Between a robot's shoulder and elbow, 615 mm apart, this link carries up to 1,029 N m at the shoulder and 412 at the elbow, and twist: a large part of the waist drive's 1,029 N m peak when that swings the upright arm with the forearm out, and about 60 N m at rest, because all the weight beyond it hangs near the robot's middle plane. Measured from that plane and the shoulder axis, the shoulder reducer's Ø130 output face lies 116 mm to the right (twelve M10 on Ø108, Ø6 dowel at radius 54) and the elbow's Ø100 face 89 mm to the right (twelve M8 on Ø82, dowel at radius 41); both hold grease. A cable harness up to Ø28 must pass from joint to joint under cover, and stop buffers 20 × 36 mm sit 108 mm up, 84 fore and aft and 132 to the right, and 527 up, 20 fore and aft and 80 to the right. The shoulder drive has no torque to spare; 400 are made a year.

Every kilogram here loads a shoulder that is already at its limit, so the arm is A356 aluminium; iron in the same shape would weigh 2.7 times as much. Twist calls for a closed section. It is a rounded box about 114 × 69 mm at mid-length, with 9 mm walls, and the harness runs in the hollow. The middle of the walls encloses about 5,800 mm², so even the waist drive's whole 1,029 N m gives only 1,029,000 / (2 × 5,800 × 9) = 10 MPa of shear there. At 400 a year this is a sand casting round one core.

Each end has a Ø130 or Ø100 pilot, 4 mm deep, and a 16 mm web, spot-faced to 14 under the screw heads and dished to 11 in the middle for grease. The screws go in from the outer side, through a large mouth that also lets the cables in and out. These mouths weaken the box, so a thickened bead runs round each, with solid cheeks beside the upper one. The box is open there and the 10 MPa does not apply: both mouths must be worked out under the same twist before the pattern is made.

Twelve M10 hold 12 × 18 kN × 0.1 × 54 mm = 1,170 N m by friction. The dowel slots are radial and only fix the angle. A pad behind each seat supports the arm while it is milled. A Ø20 core hole lies under a screwed hatch, and the elbow's buffers sit on a post on the inner face.

CAD program (build123d, mm):

```python
"""Lower arm."""

import math
from bisect import bisect
from dataclasses import dataclass
from functools import cache
from itertools import accumulate
from types import SimpleNamespace as Sizes
from build123d import *

WAYS = {"+x": (1, 0, 0), "-x": (-1, 0, 0), "+y": (0, 1, 0), "-y": (0, -1, 0), "+z": (0, 0, 1), "-z": (0, 0, -1)}


def polar(r, angle, at=(0, 0)):
    return at[0] + r * math.cos(math.radians(angle)), at[1] + r * math.sin(math.radians(angle))


def ring(count, d, start=0.0, at=(0, 0)):
    return [polar(d / 2, start + 360 * k / count, at) for k in range(count)]


def oblong(u0, u1, v0, v1, r):
    """The corner circles of a rounded rectangle."""
    return [(u0 + r, v0 + r, r), (u1 - r, v0 + r, r), (u1 - r, v1 - r, r), (u0 + r, v1 - r, r)]


def panel(wide, high, r, at=(0, 0)):
    return oblong(at[0] - wide / 2, at[0] + wide / 2, at[1] - high / 2, at[1] + high / 2, r)


LOWER_ARM = 615
ARM_TOP = (0, LOWER_ARM)
DRAFT, STOCK, LEAD, PLAY = 1.5, 3, 0.5, 0.04  # on castings; lead-in chamfer; off the diameter of a pilot
PITCH = {3: 0.5, 4: 0.7, 5: 0.8, 6: 1, 8: 1.25, 10: 1.5, 12: 1.75, 14: 2}
TAP_DRILL = {3: 2.5, 4: 3.3, 5: 4.2, 6: 5, 8: 6.8, 10: 8.5, 12: 10.2, 14: 12}
CLEAR = {3: 3.4, 4: 4.5, 5: 5.5, 6: 6.6, 8: 9, 10: 11, 12: 13.5, 14: 15.5}
CAP_HEAD = {3: (5.5, 2.5), 4: (7, 3), 5: (8.5, 4), 6: (10, 5), 8: (13, 6), 10: (16, 8), 12: (18, 10), 14: (21, 12)}  # head, key
RV_40 = Sizes(d=190, flange=20, pilot=160, pilot_h=12, back=28, pcd=175, screw=8, out=130, face=34, out_pcd=108, out_screw=10, room=146, motor=47, cord=3, seal=155,
              face_seal=91)
RV_20 = Sizes(d=145, flange=16, pilot=124, pilot_h=10, back=26, pcd=135, screw=6, out=100, face=29, out_pcd=82, out_screw=8, room=110, motor=44, cord=2.5, seal=120,
              face_seal=67)
CARRIER_SCREWS = 12
CARRIER_PILOT = 4
DOWEL = 6
GREASE_PCD = 36
DOWEL_FLOAT = 0.5  # a carrier's dowel may lie so far each way along its slot
CORD = 1.5
GLAND_DEEP = 1.15
TAG = (18, 8)
TAG_PITCH = 11
SHOULDER_SEAT = -82
ARM_MID, ARM_WALL, ARM_WEB = -132, 9, 14
ARM_ROWS = [(-93, -93, 93, -168, -113, (10, 3.6), ARM_MID), (20, -92, 92, -180, -113, (10, 3.6), ARM_MID), (85, -79, 79, -192, -115, (10, 3.6), ARM_MID),
            (130, -70, 70, -196, -123, (10, 3.6), ARM_MID), (200, -62, 62, -196, -125, (10, 3.6), ARM_MID), (310, -57, 57, -194, -125, (10, 3.6), ARM_MID),
            (430, -56, 56, -189, -123, (10, 3.8), ARM_MID), (500, -57, 57, -180, -114, (8, 3.8), ARM_MID), (560, -59, 59, -160, -97, (7, 4), ARM_MID),
            (605, -61, 61, -146, -90, (8, 4), ARM_MID), (LOWER_ARM + 61, -61, 61, -142, -90, (8, 4), ARM_MID)]
LOWER_MOUTH, UPPER_MOUTH = [(0, 0, 65), (0, 100, 34)], [(*ARM_TOP, 51), (0, 549, 28)]
BUFFER_X = 84
BUFFER_Z = 108
BUFFER_PITCH = 20
ELBOW_BUFFER = Sizes(x=20, y=-80, z=LOWER_ARM - 88, top=-60, thick=22)  # the elbow's buffers, on a post on the arm's inner face
HATCH = (0, 460)
HATCH_Y = -184
HATCH_PITCH = 64
CORE_HOLE = [(0, 450, 10)]  # behind the hatch
ARM_TIES, ARM_EARTH, ARM_EARTH_Y = [(-141, 96), (-123, 548)], (-26, 80), -135  # y and z of the harness ties; earth lugs
ARM_BOSSES, ARM_PAD_Y = ring(2, 64, 0, (0, 102)), -113
ELBOW_SEAT = -60
SMALL_BEARING = (8, 16, 5, 10.6)
CLIP_RIM = 2.5
UPRIGHT = Plane((0, 0, 0), x_dir=(0, 0, 1), z_dir=(0, 1, 0))
CUT = Mode.SUBTRACT


def across(axis, level):
    """The sketch plane square to an axis; its coordinates are (y, z), (x, z) or (x, y)."""
    return {"x": Plane.YZ.offset(level), "y": Plane.XZ.offset(-level), "z": Plane.XY.offset(level)}[axis]


def outline(circles, grow=0.0):
    """The sketch that a string takes anticlockwise round circles (u, v, r); a negative r is a hollow corner."""
    rounds = [(Vector(u, v), r + grow) for u, v, r in circles]
    if len(rounds) == 1:
        return Face(Wire.make_circle(rounds[0][1], Plane(rounds[0][0])))
    turns = [math.atan2((b - a).Y, (b - a).X) - math.acos((r - s) / (b - a).length) for (a, r), (b, s) in zip(rounds, rounds[1:] + rounds[:1])]
    on = lambda k, t: rounds[k][0] + Vector(math.cos(t), math.sin(t)) * rounds[k][1]
    edges = []
    for k, (_, r) in enumerate(rounds):
        sweep = (turns[k] - turns[k - 1]) % math.copysign(math.tau, r)
        edges += [Edge.make_three_point_arc(on(k, turns[k - 1]), on(k, turns[k] - sweep / 2), on(k, turns[k])),
                  Edge.make_line(on(k, turns[k]), on((k + 1) % len(rounds), turns[k]))]
    return Face(Wire(edges))


def facing(way, level, at=(0, 0), turn=0.0):
    """A place on a sketch plane, with its z along a way and its x turned within the plane."""
    plane = across(way[1], level)
    return Location(Plane(plane.from_local_coords(at), plane.from_local_coords(polar(1, turn)) - plane.origin, WAYS[way]))


def grown(circles, by, at=(0, 0)):
    return [(u + at[0], v + at[1], r + by) for u, v, r in circles]


def prism(axis, sketch, a, b):
    """A sketch, a list of corner circles or a list of corners, extruded along an axis from a to b."""
    if isinstance(sketch, list):
        sketch = outline(sketch) if len(sketch[0]) == 3 else Face(Wire.make_polygon(sketch))
    return Solid.extrude(across(axis, a) * sketch, Vector(WAYS["+" + axis]) * (b - a))


def boss(axis, circles, root, tip, edge=0.0, draft=DRAFT):
    """A drafted extrusion that has the circles' outline at its tip, with a rounded edge there."""
    grow = abs(tip - root) * math.tan(math.radians(draft))
    face, way = across(axis, root) * outline(circles, grow), Vector(WAYS["+" + axis]) * (tip - root)
    solid = Solid.extrude_taper(face if face.normal_at().dot(way) > 0 else -face, way, draft)
    return solid.fillet(edge, solid.faces().sort_by(Axis((0, 0, 0), way))[-1].edges()) if edge else solid


def both_ways(axis, circles, root, half, edge=0.0):
    """Two bosses, back to back on a parting plane."""
    return boss(axis, circles, root, root + half, edge) + boss(axis, circles, root, root - half, edge)


def turned(profile, axis="z", at=(0, 0)):
    """A closed profile of (diameter, level), revolved about an axis."""
    corners = [across(axis, level).from_local_coords((at[0] + d / 2, at[1])) for d, level in profile]
    return Solid.revolve(Face(Wire.make_polygon(corners)), 360, Axis(across(axis, 0).from_local_coords(tuple(at)), WAYS["+" + axis]))


def sign(way):
    return 1 if way[0] == "+" else -1


@dataclass
class Pocket:
    """A bore, seat or pocket that opens toward way. lead: its mouth is chamfered; island: a spigot that stays in it; ramp: the chamfer's length and angle."""
    way: str
    top: float
    floor: float
    circles: list
    lead: bool = False
    through: bool = False
    island: float = 0
    ramp: tuple = (LEAD, 45)

    def shapes(self):
        axis, up, (*at, r) = self.way[1], sign(self.way), self.circles[0]
        if self.island:
            inner = [(self.island, self.floor), (self.island, self.top - up * LEAD), (self.island - 2 * LEAD, self.top)]
            return [turned([*inner, (2 * r, self.top), (2 * r, self.floor)], axis, at)]
        if self.lead:
            long, wide = self.ramp[0], self.ramp[0] * math.tan(math.radians(self.ramp[1]))
            return [turned([(0, self.floor), (2 * r, self.floor), (2 * r, self.top - up * long), (2 * (r + wide), self.top), (0, self.top)], axis, at)]
        return [prism(axis, self.circles, self.floor, self.top)]


def bore(way, top, floor, d, at=(0, 0), lead=True, **more):
    return Pocket(way, top, floor, [(*at, d / 2)], lead, **more)


@dataclass
class Holes:
    """Like holes that open toward way. kind: drill, tap or ream; sink: a counterbore's diameter and depth; cone: a countersink's diameter."""
    way: str
    top: float
    spots: list
    d: float
    depth: float
    kind: str = "drill"
    through: bool = False
    sink: tuple = ()
    cone: float = 0
    chip_room: float = 1.5  # drilled past a reamer
    point: float = 140

    @property
    def drill(self):
        """Diameter and depth of the drilled hole."""
        d, more = (TAP_DRILL[self.d], 3 * PITCH[self.d]) if self.kind == "tap" else (round(self.d - 0.2, 1), self.chip_room) if self.kind == "ream" else (self.d, 0)
        return d, self.depth + (0 if self.through else more)

    def shapes(self):
        d, deep = self.drill
        mouth = [(self.sink[0], 0), self.sink, (self.d, self.sink[1])] if self.sink else [(self.cone, 0), (self.d, (self.cone - self.d) / 2)] if self.cone else [(self.d, 0)]
        end = [(0, self.depth)] if self.through else [(d, self.depth), (d, deep)] * (d < self.d) + [(0, deep + d / 2 / math.tan(math.radians(self.point / 2)))]
        profile = [(wide, self.top - sign(self.way) * down) for wide, down in [(0, 0), *mouth, (self.d, self.depth), *end]]
        return [turned(profile, self.way[1], at) for at in self.spots]


def tapped(way, top, spots, d, depth, through=False):
    return Holes(way, top, spots, d, depth, "tap", through)


def clearance(way, top, spots, screw, depth, **more):
    return Holes(way, top, spots, CLEAR[screw], depth, through=True, **more)


def tag_taps(tags):
    """A zero tag is given as for facing(); its notch lies a quarter turn on from its length."""
    return [tapped(way, level, ring(2, TAG_PITCH, turn, at), 3, 5) for way, level, at, turn in tags]


def tag_pad(tag, high):
    return facing(*tag) * boss("z", panel(TAG[0] + 4, TAG[1] + 3, 2), -high, 0)


def machine(cuts):
    """Takes faces, seats and holes off the part that is being built."""
    if cuts:
        add([shape for cut in cuts for shape in cut.shapes()], mode=CUT)


def blend(shape, r, mode=Mode.ADD):
    """Adds a boss to the part that is being built, or sinks a pocket, with a fillet where it meets the wall."""
    add(shape, mode=mode)
    fillet(edges(Select.NEW), r)


def section(x, y0, y1, z0, z1, n, mid, slope):
    """The outline across X at x: y0 to y1 wide at height mid, z0 to z1 high. n: 2 an ellipse, 3 full, 6 nearly square; (above, below) if they differ. Both halves lean in from mid by slope, the draft."""
    y, half, edges = (y0 + y1) / 2, (y1 - y0) / 2, []
    for high, power in zip((z1 - mid, z0 - mid), n if isinstance(n, tuple) else (n, n)):
        lean = min(slope * abs(high), 0.6 * half)
        turns = [k * math.pi / 400 for k in range(401)]
        rise = [abs(math.sin(t)) ** (2 / power) if 0 < k < 400 else 0 for k, t in enumerate(turns)]
        fine = [Vector(x, y + (half - lean * r) * math.copysign(abs(math.cos(t)) ** (2 / power), math.cos(t)), mid + high * r) for t, r in zip(turns, rise)]
        run = [0, *accumulate((b - a).length for a, b in zip(fine, fine[1:]))]
        spots = [(bisect(run, s := run[-1] * k / 20) - 1, s) for k in range(1, 20)]
        points = [fine[0], *(fine[i] + (fine[i + 1] - fine[i]) * ((s - run[i]) / (run[i + 1] - run[i])) for i, s in spots), fine[-1]]
        ways = [Vector(0, -lean, way * high).normalized() * (run[-1] / 20) for way in (1, -1)]
        edges.append(Edge.make_spline(points, ways, parameters=list(range(21)), scale=False))
    return Wire(edges)


def barrel(row, depth):
    """Rows that close an end over depth, round about the joint's axis."""
    x, y0, y1, z0, z1, n, mid = row
    y, out = (y0 + y1) / 2, []
    for f in (0.12, 0.2, 0.3, 0.4, 0.5, 0.6, 0.7, 0.8, 0.87, 0.93, 0.97, 0.99):
        fz = 1 - (1 - f) ** 4 * 1.3
        out.append((x + depth * (1 - math.sqrt(1 - f * f)), y + (y0 - y) * f, y + (y1 - y) * f, mid + (z0 - mid) * fz, mid + (z1 - mid) * fz, n, mid))
    return out


def even(rows):
    """Rows at even steps, on curves that pass through the given ones and never overshoot them: a loft through uneven sections bulges."""
    flat = [(*r[:5], *(r[5] if isinstance(r[5], tuple) else (r[5], r[5])), r[6]) for r in rows]
    steps = [math.hypot(b[0] - a[0], max(abs(v - u) for u, v in zip(a[1:5], b[1:5]))) for a, b in zip(flat, flat[1:])]
    rates = [[(v - u) / h for u, v in zip(a, b)] for a, b, h in zip(flat, flat[1:], steps)]
    slopes = [rates[0], *([2 * p * q / (p + q) if p * q > 0 else 0 for p, q in zip(a, b)] for a, b in zip(rates, rates[1:])), rates[-1]]
    out, count = [], min(max(round(sum(steps) / 15), 20), 40)
    for i in range(count):
        s, k = i * sum(steps) / (count - 1), 0
        while k < len(steps) - 1 and s > steps[k]:
            s, k = s - steps[k], k + 1
        t, h = s / steps[k], steps[k]
        r = [(1 + 2 * t) * (1 - t) ** 2 * a + t * (1 - t) ** 2 * h * p + t * t * (3 - 2 * t) * b + t * t * (t - 1) * h * q for a, b, p, q in zip(flat[k], flat[k + 1], slopes[k], slopes[k + 1])]
        out.append((*r[:5], (r[5], r[6]), r[7]))
    return out


def inset(rows, wall):
    """The rows of the room behind a wall."""
    near = [(rows[max(k - 1, 0)], rows[min(k + 1, len(rows) - 1)]) for k in range(len(rows))]
    return [(r[0], *(r[i] + wall * math.hypot(1, (b[i] - a[i]) / (b[0] - a[0])) * (1 if i % 2 else -1) for i in range(1, 5)), *r[5:]) for r, (a, b) in zip(rows, near)]


def body(rows, start=False, end=False, draft=DRAFT):
    """A smooth solid, lofted up z through rows; start and end close it as a joint's barrel."""
    first = barrel(rows[0], (rows[0][2] - rows[0][1]) / 2) if start else rows[:1]
    last = barrel(rows[-1], (rows[-1][1] - rows[-1][2]) / 2)[::-1] if end else rows[-1:]
    return Solid.make_loft([UPRIGHT * section(*r, math.tan(math.radians(draft))) for r in even(first + rows[1:-1] + last)])


def carrier_seat(rv, way, level, at=(0, 0)):
    """Face, pilot, O-ring step, dowel slot, grease drains and spot-faced screw circle for the carrier, whose face lies at level."""
    up, back = lambda high: level + sign(way) * high, "+-"[way[0] == "+"] + way[1]
    slot = [(*polar(rv.out_pcd / 2 + end * DOWEL_FLOAT, 0, at), (DOWEL + PLAY) / 2) for end in (-1, 1)]  # radial: the pilot centres, and the dowel only clocks
    return [bore(way, up(CARRIER_PILOT + STOCK), up(CARRIER_PILOT), rv.d - 4, at, lead=False), bore(way, up(CARRIER_PILOT), level, rv.out, at),
            bore(way, level, up(-GLAND_DEEP), rv.face_seal + 2 * CORD, at, lead=False),
            Pocket(way, level, up(-8.5), slot), tapped(way, level, ring(2, GREASE_PCD, 0, at), 8, ARM_WEB + 2, True),
            clearance(back, up(-ARM_WEB - 2), ring(CARRIER_SCREWS, rv.out_pcd, 15, at), rv.out_screw, ARM_WEB + 2, sink=(CAP_HEAD[rv.out_screw][0] + 1, 2))]


def grease_room(rv, axis, level, at=(0, 0)):
    """The cast dish in a carrier's seat, under the reducer's spur gears."""
    return boss(axis, [(*at, rv.face_seal / 2 - 2.5)], level + 12, level - 5, 2, 5)


SHOULDER_FACE = SHOULDER_SEAT - RV_40.face
ELBOW_FACE = ELBOW_SEAT - RV_20.face
HATCH_SCREWS = ring(2, HATCH_PITCH, 90, HATCH)
ARM_CUTS = [*carrier_seat(RV_40, "+y", SHOULDER_FACE), *carrier_seat(RV_20, "+y", ELBOW_FACE, ARM_TOP),
            Pocket("-y", HATCH_Y - 8, HATCH_Y, panel(60, 88, 14, HATCH)), Pocket("-y", ARM_EARTH_Y - STOCK, ARM_EARTH_Y, panel(26, 26, 11, ARM_EARTH)),
            *(Pocket("+y", ARM_MID + 20, ARM_MID - 20, panel(26, 66, 11, (side * (BUFFER_X + 13), BUFFER_Z))) for side in (1, -1)),
            *(Pocket("+y", ELBOW_BUFFER.top, ELBOW_BUFFER.y - 19, panel(26, 46, 11, (side * (ELBOW_BUFFER.x + 13), ELBOW_BUFFER.z))) for side in (1, -1))]
REST_D, RESTS = 52, [(SHOULDER_FACE - ARM_WEB - 2, (0, 0)), (ELBOW_FACE - ARM_WEB - 2, ARM_TOP)]
ARM_RESTS = [bore("-y", y - STOCK, y, REST_D + 6, at, lead=False) for y, at in RESTS]
BUFFERS = [(way, sign(way) * x, at, turn) for x, at, turn in ((BUFFER_X, (ARM_MID, BUFFER_Z), 0), (ELBOW_BUFFER.x, (ELBOW_BUFFER.y, ELBOW_BUFFER.z), 90)) for way in ("+x", "-x")]
ARM_TAGS = [("+y", ARM_PAD_Y, (0, 107), 0), ("+y", ELBOW_BUFFER.top, (0, ELBOW_BUFFER.z), 180)]
ARM_TAPS = [*(tapped(way, level, ring(2, BUFFER_PITCH, turn + 90, at), 4, 9) for way, level, at, turn in BUFFERS), tapped("-y", HATCH_Y, HATCH_SCREWS, 5, 11),
            *(tapped("-y", y, [(0, z)], 4, 9) for y, z in ARM_TIES), tapped("-y", ARM_EARTH_Y, [ARM_EARTH], 4, 9), tapped("+y", ARM_PAD_Y, ARM_BOSSES, 5, 9), *tag_taps(ARM_TAGS)]


def triangle(x, z, half, high, r=4):
    """Corner circles of a triangle whose tip is high above (or below) the middle of its base."""
    return [(x - half, z, r), (x + half, z, r), (x, z + high, r)][::1 if high > 0 else -1]


ARM_WINDOWS, WINDOW_RIMS = [triangle(0, 182, 11, -22, 5), triangle(0, 472, 8, 16, 6)], (-128, -123)  # each rim is bevelled down to this y


@cache
def arm_skin():
    with BuildPart() as skin:
        add(body(ARM_ROWS, start=True, end=True))
        add(boss("y", [(0, 0, 84)], ARM_MID + 2, SHOULDER_FACE + CARRIER_PILOT + STOCK))
        add(boss("y", [(*ARM_TOP, 57)], ARM_MID + 2, ELBOW_FACE + CARRIER_PILOT + STOCK))
        add([grease_room(RV_40, "y", SHOULDER_FACE), grease_room(RV_20, "y", ELBOW_FACE, ARM_TOP)], mode=CUT)
        add([boss("y", grown(window, -1), y + 12, y - 1, draft=50) for window, y in zip(ARM_WINDOWS, WINDOW_RIMS)], mode=CUT)
        blend(boss("y", panel(56, 84, 12, HATCH), -160, HATCH_Y - STOCK, draft=15), 5)
        for side in (1, -1):
            pad = panel(34, 38, 5, (side * (BUFFER_X + STOCK - 17), BUFFER_Z))
            blend(both_ways("y", pad, ARM_MID, 12, 3), 5)
            blend(boss("y", triangle(side * 30, 122, 13, 28, 3), -110, -127, draft=20), 2, CUT)
        blend(boss("y", panel(2 * (ELBOW_BUFFER.x + STOCK), ELBOW_BUFFER.thick, 3, (0, ELBOW_BUFFER.z)), -120, ELBOW_BUFFER.top), 4)
        add([tag_pad(ARM_TAGS[0], 12), *(boss("y", [(*at, 7)], -125, ARM_PAD_Y) for at in ARM_BOSSES)])
    return skin.part


@cache
def arm_room():
    """The duct for the harness, with a mouth at each joint."""
    rows = inset([(45, -84, 84, -185, -123, (6, 3.6), -146), (130, -68, 68, -196, -126, (6, 3.6), -146),
                  *((*r[:5], (6, r[5][1]), -146) for r in ARM_ROWS[4:8]), (545, -56, 56, -166, -104, (5, 3.6), -140)], ARM_WALL)
    with BuildPart() as room:
        add(body(rows))
        add(boss("y", panel(64, 96, 20, HATCH), HATCH_Y - 8, HATCH_Y + 16, draft=45), mode=CUT)  # the wall is thickened behind the hatch's seat
        # A bead round each mouth, and solid cheeks beside the upper one, carry the torsion
        add([prism("y", grown(LOWER_MOUTH, 14), -215, -174), prism("y", grown(UPPER_MOUTH, 22), -215, -157)], mode=CUT)
        add([prism("y", [(side * 62, 492), (side * 20, 522), (side * 20, 560), (side * 62, 560)], -215, -90) for side in (1, -1)], mode=CUT)
        add(boss("y", LOWER_MOUTH, -215, SHOULDER_FACE - ARM_WEB - 2, 2))
        add([boss("y", UPPER_MOUTH, -215, -122), boss("y", [(*ARM_TOP, 49.5)], -125, ELBOW_FACE - ARM_WEB - 2, 1.2)])
        add([boss("y", [(*at, REST_D / 2)], y + 1, y - STOCK) for y, at in RESTS], mode=CUT)
        add(prism("y", CORE_HOLE, -215, -160))
        add([boss("y", window, -100, -150, draft=3) for window in ARM_WINDOWS])
        add([*(boss("y", [(0, z, 8)], y + 16, y) for y, z in ARM_TIES), boss("y", [(*ARM_EARTH, 6)], -126, ARM_EARTH_Y - STOCK)], mode=CUT)
    return room.part


def mouth(bearings):
    return bearings[1] + SMALL_BEARING[2] + CLIP_RIM


skin = arm_skin()
room = arm_room()
cuts = ARM_RESTS + ARM_CUTS + ARM_TAPS

with BuildPart() as piece:
    add(skin)
    add(room, mode=CUT)
    machine(cuts)

result = piece.part
```
